Two of these plates, 40 mm apart, form a fork that holds a rope sheave under a crane's girder. Measured from the axis of the sheave's pin, the girder's flat underside is 105 mm above and the upright face of a column 101 mm to the outer side; both are steel. The pin is 24.98 mm across. A keeper of 56 × 20 × 5 mm locks it with two M6 screws, 36 mm apart and 19.5 mm above the axis, and it may sit on either plate. A rope guard, 6 mm thick and 48 mm wide, joins the pair 83 mm from the axis, at 45 degrees up and outward. The rope pulls 3.5 kN, arrives from the inner side and leaves downward, which puts up to 5.5 kN on the pin. We need 40 a year for damp air.

The girder and the column meet in a corner, so a rectangular plate of 153 × 165 mm can be welded along two edges, under the girder and down the column. That suits a pull that points down and inward. But the girder is welded to the column first, and a square corner would land on that seam and keep the edges off the steel. So this corner is cut off by 15 mm each way, which still leaves 138 mm to weld under the girder and 150 mm down the column. Mild steel S235, 8 mm thick, is enough: half the pin's load on the hole gives 2750/(25 × 8) = 14 MPa.

The plate runs 52 mm inward of the axis and 60 mm below it. That holds the keeper, whose end lies 28 mm from the axis, and leaves about 40 mm of metal beside the hole. The guard's seat lies wholly inside the outline.

The outline is laser-cut. The pin's hole is then reamed to 25 mm for a sliding fit, and the two M6 holes are tapped. The pin has only 0.02 mm of play, so a mandrel through both plates keeps their holes in line while the fork is welded. Every plate gets the threads, so one part serves both sides of the fork. Mild steel rusts in damp air, so the welded fork is painted, with the pin's holes and the threads masked.

The part in CadQuery (millimetres):

```python
"""Head cheek."""

import cadquery as cq

BOTH = (-1, 1)
GIRDER_L = 2750
GIRDER_Z = 2625
GIRDER_END = GIRDER_L / 2
COLUMN_BACK = 62
MAST_X = GIRDER_END + COLUMN_BACK
TRACK_W = 80
BEARING_BORE = 25
SHEAVE_R = 70
FORK_GAP, FORK_T = 40, 8
FORK_W = FORK_GAP + 2 * FORK_T
KEEPER_PITCH = 36
KEEPER_UP = 19.5
HEAD_SHEAVE_Z, HEAD_CHEEK_W, HEAD_CHEEK_H = 2520, 153, 165
HEAD_CHEEK_COPE = 15  # clears the seam between girder and column
PACKER_T = 25
ROPE_U = -(TRACK_W / 2 + PACKER_T + FORK_W / 2)
ROPE_X = MAST_X + ROPE_U


def axle_holes(body, x, y):
    """The seat of a sheave pin, with the threads for its keeper."""
    return (
        body.faces(">Z")
        .workplane(origin=(0, 0, 0))
        .pushPoints([(x, y)])
        .hole(BEARING_BORE)
        .faces(">Z")
        .workplane(origin=(0, 0, 0))
        .pushPoints([(x + s * KEEPER_PITCH / 2, y + KEEPER_UP) for s in BOTH])
        .hole(6)
    )


right, top = GIRDER_END - ROPE_X + SHEAVE_R, GIRDER_Z - HEAD_SHEAVE_Z
left, low = right - HEAD_CHEEK_W, top - HEAD_CHEEK_H
cheek = (
    cq.Workplane("XY")
    .polyline([(left, low), (right, low), (right, top - HEAD_CHEEK_COPE), (right - HEAD_CHEEK_COPE, top), (left, top)])
    .close()
    .extrude(FORK_T)
)
cheek = axle_holes(cheek, 0, 0)

result = cheek
```
